An oven's chamber is pushed into its cabinet from behind along two tracks, then bolted down on them. This part is one track. Sizes are from its rear end.

1. The rear end meets and is carried by a cabinet flange that stands 2 above the track's underside; the feet must pass over it.
2. Two cross-members, each 60 wide, support the track at 260 and 450.
3. The chamber's feet are steel, 30 in diameter, on ceramic spacers of 24 diameter. The steel begins 12 above the running surface. Feet must stay on line while sliding.
4. At rest, M8 bolts pass through at 260 and 450. The front bolt is held in depth within 0.2 and moves 1.7 across when hot; the rear one moves 1.7 any way.
5. A stop block sits on the track from 462.2 to 474.2.
6. Sliding in, one foot may carry 460 N.
7. Insulation leaves a way 42 wide and 20 high.

Yearly need: 1,200.

A channel open at the top can be track, guide and beam at once. It is laser cut and folded from 3 mm S235, 40 wide, 18 high and 480 long, so it ends flush with the front cross-member and carries the stop block.

The 3 mm web puts the running surface 1 mm above the rear flange, and the spacers slide over it. Between the bends the web is flat for 28 mm, so a 24 mm spacer stands level. The sides rise 15 mm above the web and overlap the steel feet by 3 mm. With 34 mm between them, a foot has 2 mm on each side: enough to guide it, and more than its 1.7 mm of hot travel.

The longest free span is 230 mm. A foot in its middle gives 460 × 230 / 4 / 459 mm³ = 58 MPa; a flat strip of 40 × 3 would see about 440.

The front slot, 13 × 8.4, runs across and holds an M8 bolt in depth within 0.2. The rear hole is 13 round.

The part in FreeCAD (millimetres):

```python
"""Skid."""

import FreeCAD as App
import Part
from FreeCAD import Vector

BOTH = (-1, 1)
PLATE = 2
BEARER_H = 18
BEARER_T = 3
SKID_W = 40
SKID_L = 480
CHAMBER_D = 546
SEAL_Y = 638  # the plane in which the pane meets the gasket
BACK_Y = SEAL_Y - CHAMBER_D
RIM_T = 10
CROWN_H = 6
RIM_Y = SEAL_Y - CROWN_H - RIM_T
SHELL_L = RIM_Y - BACK_Y
HEATER_Y = BACK_Y + SHELL_L / 2
RIB_PITCH = 190
RING_YS = [HEATER_Y + s * RIB_PITCH / 2 for s in BOTH]
FOOT_HOLE, FOOT_SLOT = 13, 8.4  # one of the chamber's two front feet is fixed; at 250 C the other three feet slide up to 1.7 from it under spring washers


def rounded_bar(w, z, r):
    """A bar along y from z up to the top of the track's sides, its two long lower edges rounded to r."""
    bar = Part.makeBox(w, SKID_L, BEARER_H - z, Vector(-w / 2, 0, z))
    lower = [e for e in bar.Edges if abs(e.Length - SKID_L) < 0.01 and abs(e.CenterOfMass.z - z) < 0.01]
    return bar.makeFillet(r, lower)


def slot(length, width, height, at):
    """An upright slot along x, centred on at, with its overall length."""
    r = width / 2
    c = length / 2 - r
    a, b = Vector(-c, -r, 0), Vector(c, -r, 0)
    d, e = Vector(c, r, 0), Vector(-c, r, 0)
    outline = Part.Wire([
        Part.LineSegment(a, b).toShape(),
        Part.Arc(b, Vector(c + r, 0, 0), d).toShape(),
        Part.LineSegment(d, e).toShape(),
        Part.Arc(e, Vector(-c - r, 0, 0), a).toShape(),
    ])
    return Part.Face(outline).extrude(Vector(0, 0, height)).translated(at)


free, held = [Vector(0, y - PLATE, 0) for y in RING_YS]
skid = rounded_bar(SKID_W, 0, 2 * BEARER_T).cut(rounded_bar(SKID_W - 2 * BEARER_T, BEARER_T, BEARER_T))
skid = skid.cut(Part.makeCylinder(FOOT_HOLE / 2, BEARER_T, free))
skid = skid.cut(slot(FOOT_HOLE, FOOT_SLOT, BEARER_T, held))

result = skid.removeSplitter()
Part.show(result)
```
